Each camera housing breathes through a thin membrane in its outer side. The membrane needs a guard against fingers and water jets that still lets air through.

The guard lies in a recess 1.2 mm deep, on top of the 0.2 mm membrane, and should end flush. Seen from the side, with the tilt axis as origin, the recess has corners at (-66, -12), (-26, -12), (-17, 7) and (-66, 7) mm. The window behind it is 2 mm smaller all round; on that rim the membrane is adhesive on both faces. The left and right housings are mirror images, and we'd like a single part number for both. Two per robot, 400 a year, -20 to 55 °C.

What the recess leaves above the membrane is 1 mm, and the guard is 0.8 mm 5052 sheet, laser-cut and powder coated. The coat adds about 0.07 mm a face, so the guard comes out 0.94 mm thick and ends 0.06 mm below flush. A 1 mm sheet would come out 1.14 mm thick and stand 0.14 mm proud. Its outline follows the recess with 0.25 mm of play all round, 0.18 mm once coated.

Air passes through 34 holes of 3 mm in four staggered rows, 4.6 mm apart along a row and 3.8 mm from row to row. At least 1.4 mm of metal stays between them. Together they open 34 × 7.07 = 240 mm² as cut, and 34 × 6.42 = 218 mm² once the coat has narrowed them to 2.86 mm.

All holes lie inside the window, so the rim stays solid and the membrane's adhesive holds it all round without screws. The part is flat with plain through holes and has no front or back. Turned over, it fits the mirrored housing.

The part in CadQuery (millimetres):

```python
"""Pod vent. Perforated insert, seen from the side of the camera housing: the origin is the tilt axis, x runs toward the lens and y upward."""

import cadquery as cq

VENT_T = 0.8  # bare sheet; the powder coat brings it to 0.94, and the recess leaves 1 above the membrane
STRIPE = (-12, 7)
TONGUE_END = (-22, -13)
VENT_END = -66

VENT_OUTLINE = [(VENT_END, STRIPE[0]), (TONGUE_END[0] - 4, STRIPE[0]), (TONGUE_END[1] - 4, STRIPE[1]), (VENT_END, STRIPE[1])]

middle, pitch = sum(STRIPE) / 2, 4.6
spots = [(VENT_END + 4 + (k + row % 2 / 2) * pitch, middle + (row - 1.5) * 3.8) for row in range(4) for k in range(8 + row // 2)]
vent = (
    cq.Workplane("XY")
    .polyline(VENT_OUTLINE)
    .close()
    .offset2D(-0.25)
    .extrude(VENT_T)
    .faces(">Z")
    .workplane(origin=(0, 0, 0))
    .pushPoints(spots)
    .hole(3)
)

result = vent
```
